In a cleaning robot's sprayer, water runs from the tank to a vibrating mesh disc, and this piece joins the two. The spray axis is the datum, with zero at the end faces of two screw bosses on the tank, 11.8 mm to either side. A silicone tube of 7 mm bore comes from the tank and must be pushed on. The disc lies in a silicone seat, 18.4 mm across and 2.9 mm thick, including a sealing bead on its back, 0.9 mm high and 14.8 mm across. Only the bead is squeezed: it needs 0.4 mm, about 20 N. A flat retainer closes the front, and two 2.2 mm screws go through everything. Feed is by gravity alone, so air bubbles must be able to rise back past the water. 60,000 are made a year.

The squeeze on the seat decides how the disc is held, so it must come from a moulded depth and not from the screws' torque. The holder is an ABS disc, 21.4 mm across and 4 mm thick, with a pocket 2.5 mm deep for the 2.9 mm seat. The retainer lands on the holder's face, and 0.4 mm is squeezed every time. The pocket is 0.2 mm wider than the seat, and 1.5 mm of floor stays behind it.

Two ears carry the screws at 11.8 mm, with 1.3 mm of wall between screw hole and pocket.

On the back a spigot, 7.7 mm across and 5.5 mm long, stretches the tube by a tenth, which grips without a clamp. I make its bore as wide as the wall allows, 5.2 mm at the narrow end, so that air can pass the water. Pocket and bore both open along the axis, so the mould needs no slide.

The part in FreeCAD (millimetres):

```python
"""Atomiser holder."""

import FreeCAD as App
import Part
from FreeCAD import Vector
from math import radians, tan

DRAFT = 1.0
SLIGHT_DRAFT = 0.6
SMALL_BOSS_D = 4.8
SMALL_CLEAR_D = 2.4
HOLDER_T = 4.0
SPRAYER_SCREW = 11.8
SPRAYER_SCREWS = [(-SPRAYER_SCREW, 0), (SPRAYER_SCREW, 0)]
HOLDER_D = 21.4
SEAT_D = 18.4
SEAT_POCKET = 2.5
SPIGOT_D = 7.7
SPIGOT_BORE = 5.2
BARB_L = 5.5
ORIGIN = [(0, 0)]


def peg(places, d, z0, z1, draft=DRAFT):
    """Pins or holes, d across at z0 and narrowing toward z1."""
    height = abs(z1 - z0)
    axis = Vector(0, 0, 1 if z1 > z0 else -1)
    pegs = []
    for x, y in places:
        base = Vector(x, y, z0)
        if draft:
            pegs.append(Part.makeCone(d / 2, d / 2 - height * tan(radians(draft)), height, base, axis))
        else:
            pegs.append(Part.makeCylinder(d / 2, height, base, axis))
    return pegs


def hole(places, d, z0, z1):
    return peg(places, d, z0, z1, 0)


def link(a, b, width, z0, z1):
    """An oblong between two centres along X, width across at z0 and narrowing down to z1."""
    (xa, ya), (xb, yb) = a, b
    height = z0 - z1
    r0 = width / 2
    r1 = r0 - height * tan(radians(DRAFT))

    profile = Part.makePolygon([
        Vector(xa, ya - r1, z1),
        Vector(xa, ya + r1, z1),
        Vector(xa, ya + r0, z0),
        Vector(xa, ya - r0, z0),
        Vector(xa, ya - r1, z1),
    ])
    middle = Part.Face(profile).extrude(Vector(xb - xa, 0, 0))

    # Half cones round off the two ends
    ends = []
    for x, y, angle in [(xa, ya, 90), (xb, yb, -90)]:
        end = Part.makeCone(r1, r0, height, Vector(0, 0, 0), Vector(0, 0, 1), 180)
        end.Placement = App.Placement(Vector(x, y, z1), App.Rotation(Vector(0, 0, 1), angle))
        ends.append(end)
    return middle.fuse(ends).removeSplitter()


def sprayer_plate(z0, z1):
    plate = peg(ORIGIN, HOLDER_D, z0, z1)[0]
    plate = plate.fuse(link(*SPRAYER_SCREWS, SMALL_BOSS_D + 0.8, z0, z1)).removeSplitter()
    return plate.cut(hole(SPRAYER_SCREWS, SMALL_CLEAR_D, z0, z1))


holder = sprayer_plate(HOLDER_T, 0)
holder = holder.cut(hole(ORIGIN, SEAT_D + 0.2, HOLDER_T, HOLDER_T - SEAT_POCKET))
holder = holder.fuse(peg(ORIGIN, SPIGOT_D, 0, -BARB_L))
holder = holder.cut(peg(ORIGIN, SPIGOT_BORE + 0.2, HOLDER_T, -BARB_L, SLIGHT_DRAFT))

result = holder.removeSplitter()
Part.show(result)
```
